Each of the machine's eight transformer decks needs an insulating carrier for five connection studs, so 480 a year. Measure x from the shaft axis and height from the deck's underside.

The carrier stands upright against two earthed aluminium lugs, about 20 mm wide and 20 mm high, with M6 threads at x = ±60, height 10. All studs sit at height 80: three for bus bars at x = −170, −120 and −70, two for a fuse at −31 and 42. In front they have hexagon collars, 17 mm across flats for the bars and 13 mm for the fuse. Behind, each has 22 mm of M6 thread, which must also take two 5.2 mm nuts, a 1.5 mm washer and up to 1.5 mm of lug or strap.

The studs carry up to 41 A at up to 280 V. Keep live metal 5.5 mm from earth. A warm coil lies behind, and the next deck begins at height 160. The bus bars are 30 mm wide, lie on the collars 12 mm in front of the carrier, and run upright from deck to deck.

Five live studs have to hang on earthed aluminium, so the carrier itself must insulate. I use phenolic laminate, which stays stiff under tightened nuts beside a warm coil. The part is a flat outline with seven holes. Routing it from sheet needs no mould, which suits 480 a year.

The stud thread limits the thickness. With a 6 mm board the stack behind the collar is 6 + 5.2 + 1.5 + 1.5 + 5.2 = 19.4 mm, which leaves 2.6 mm of the 22 mm thread. An 8 mm board would leave only 0.6 mm.

The board runs from x = −188 to 75, so every collar bears on its full face. It is 100 mm high: it covers the lugs down to the deck's underside, and ends 60 mm below the next deck. The studs stand 70 mm above the line of the earthed lug screws, but a bus bar comes much nearer: the one at x = −70 reaches to −55, and passes in front of the screw at −60. An M6 pan head, 4.6 mm high, leaves 12 − 4.6 = 7.4 mm of air there, against the 5.5 mm asked. Head and washer together must not stand higher than 6.5 mm. All holes are 6.6 mm, to clear M6, and the corners have a 5 mm radius.

The model, in build123d:

```python
"""Terminal board, drawn lying flat: x from the shaft axis, y the height from the deck's underside, and the face on the lugs at z = 0."""

from build123d import *

CLEAR = {3: 3.4, 4: 4.5, 5: 5.5, 6: 6.6, 8: 9, 10: 11, 12: 13}
BASE_H = 20
LUG_X = 60
BOARD_T = 6
BOARD_X = (-188, 75)
BOARD_H = 100
STUD_Z = 80
FUSE_PITCH = 73
STUD_X = {"tap": -170, "line": -120, "common": -70, "brush": -31}
STUD_X["output"] = STUD_X["brush"] + FUSE_PITCH


def pair(pitch):
    return [-pitch / 2, pitch / 2]


with BuildPart() as board:
    with BuildSketch():
        with Locations((sum(BOARD_X) / 2, BOARD_H / 2)):
            RectangleRounded(BOARD_X[1] - BOARD_X[0], BOARD_H, 5)
        with Locations(*[(x, STUD_Z) for x in STUD_X.values()], *[(x, BASE_H / 2) for x in pair(2 * LUG_X)]):
            Circle(CLEAR[6] / 2, mode=Mode.SUBTRACT)
    extrude(amount=BOARD_T)

result = board.part
```
